A short shaft takes the torque of a gearmotor out through the side of a robot to a double chain sprocket. It must keep the chains' pull off the motor.

Distances run outward from the motor-side face of the inner bearing:
- Two ball bearings, bore 12.7 mm and 7.94 mm wide, lie at 0 to 7.94 and 32.6 to 40.54. Their inner rings reach to 17.4 mm diameter.
- The sprocket's hub, bore 12.73 mm, lies at 49 to 91, with its key centred at 78.
- A coupling of the same bore reaches from 0 back to -62. The motor's spindle fills it up to -36, and the shaft's key is centred at -17.
- Both keys are 3.2 x 3.2 x 20 mm with round ends. The hubs' keyways reach 7.9 mm from the axis.
- Torque is 7.5 N m, or 25 N m if the motor stalls. One chain may pull 1,090 N at 71 mm.
- Two are needed a year.

The worst section is at the outer bearing. A stalled motor's chain pulls 1,090 N some 34 mm beyond the bearing's middle, which bends a 12.7 mm shaft to about 187 MPa. With 62 MPa of torsion that makes some 215 MPa, so I choose C45 steel.

The shaft starts as 16 mm bright bar. The bar's own surface stays as a shoulder 24.66 mm long between the bearings, which fixes the shaft endways. At 16 mm it touches only the inner rings. Both ends are turned and ground to 12.71 mm, a light press in the bearings that still slides into the hubs.

The shaft is 123 mm long. It begins at -32, 4 mm short of the motor's spindle, and ends flush with the sprocket's hub. Two keyways, 1.8 mm deep, leave the keys 0.15 mm clear of the hubs' slots.

CAD program (build123d, mm):

```python
"""Sprocket shaft, along z from its motor end, which lies 32.03 mm on the motor's side of the inner bearing's motor-side face.

SHAFT_START, KEY_Y, DRIVE_HUB_END and the plates' and shoulders' places are counted from the robot's middle, where that face lies at 307.03.
"""

import math
from collections import namedtuple
from build123d import *

Turned = namedtuple("Turned", "start outside inside", defaults=((),))  # steps along z: (diameter, where it ends)
TUBE = 25.4
PLATE = 6
BREAK = 0.5
TIGHT = 0.02
FRAME_W = 680
FR8, FR8_FLANGE = (12.7, 28.575, 7.94), (31.1, 1.57)  # shaft bearing
PLATE_OUT, PLATE_IN = FRAME_W / 2 + PLATE, FRAME_W / 2 - TUBE - PLATE
DRIVE_HUB_END = 398
SHAFT_D = FR8[0]
SHAFT_START = 275
KEY = 3.2
KEY_L = 20
KEYWAY_DEEP = 1.8
KEY_Y = (259, 290, 385)  # in the spindle, under the coupling, under the sprocket
SHAFT_SHOULDER_D = 16
SHAFT_SHOULDERS = (PLATE_IN - FR8_FLANGE[1] + FR8[2], PLATE_OUT + FR8_FLANGE[1] - FR8[2])  # the inner faces of its bearings
SHAFT = Turned(0, [(d, y - SHAFT_START) for d, y in zip((SHAFT_D + TIGHT / 2, SHAFT_SHOULDER_D, SHAFT_D + TIGHT / 2), (*SHAFT_SHOULDERS, DRIVE_HUB_END))])


def contour(start, steps, way):
    """The points (diameter, z) of an outside (way 1) or a bore (way -1), with its corners broken."""
    points, z = [], start
    for k, (d, end) in enumerate(steps):
        before, after = [way * (d - steps[j][0]) if 0 <= j < len(steps) else math.inf for j in (k - 1, k + 1)]
        first, last = [min(BREAK, step / 2) if step > 0 else 0 for step in (before, after)]
        points += [(d - way * 2 * first, z), (d, z + first), (d, end - last), (d - way * 2 * last, end)]
        z = end
    return [p for k, p in enumerate(points) if not k or math.dist(p, points[k - 1]) > 1e-6]


def half_section(points):
    """The face that is revolved about z, through points (diameter, z)."""
    with BuildSketch(Plane.XZ) as half:
        Polygon(*[(d / 2, z) for d, z in points], align=None)
    return half.sketch


def turned_section(piece):
    bore = contour(piece.start, piece.inside, -1) if piece.inside else [(0, piece.start), (0, piece.outside[-1][1])]
    return half_section(contour(piece.start, piece.outside, 1) + bore[::-1])


def keyways(*spots):
    """Sunk keyways on the +x side of a shaft along z."""
    with BuildSketch(Plane.YZ.offset(SHAFT_D / 2 - KEYWAY_DEEP)) as slots:
        with Locations(*[(0, z) for z in spots]):
            SlotOverall(KEY_L, KEY, rotation=90)
    return slots.sketch


with BuildPart() as shaft:
    revolve(turned_section(SHAFT), Axis.Z)
    extrude(keyways(*[y - SHAFT_START for y in KEY_Y[1:]]), amount=KEY, mode=Mode.SUBTRACT)

result = shaft.part
```
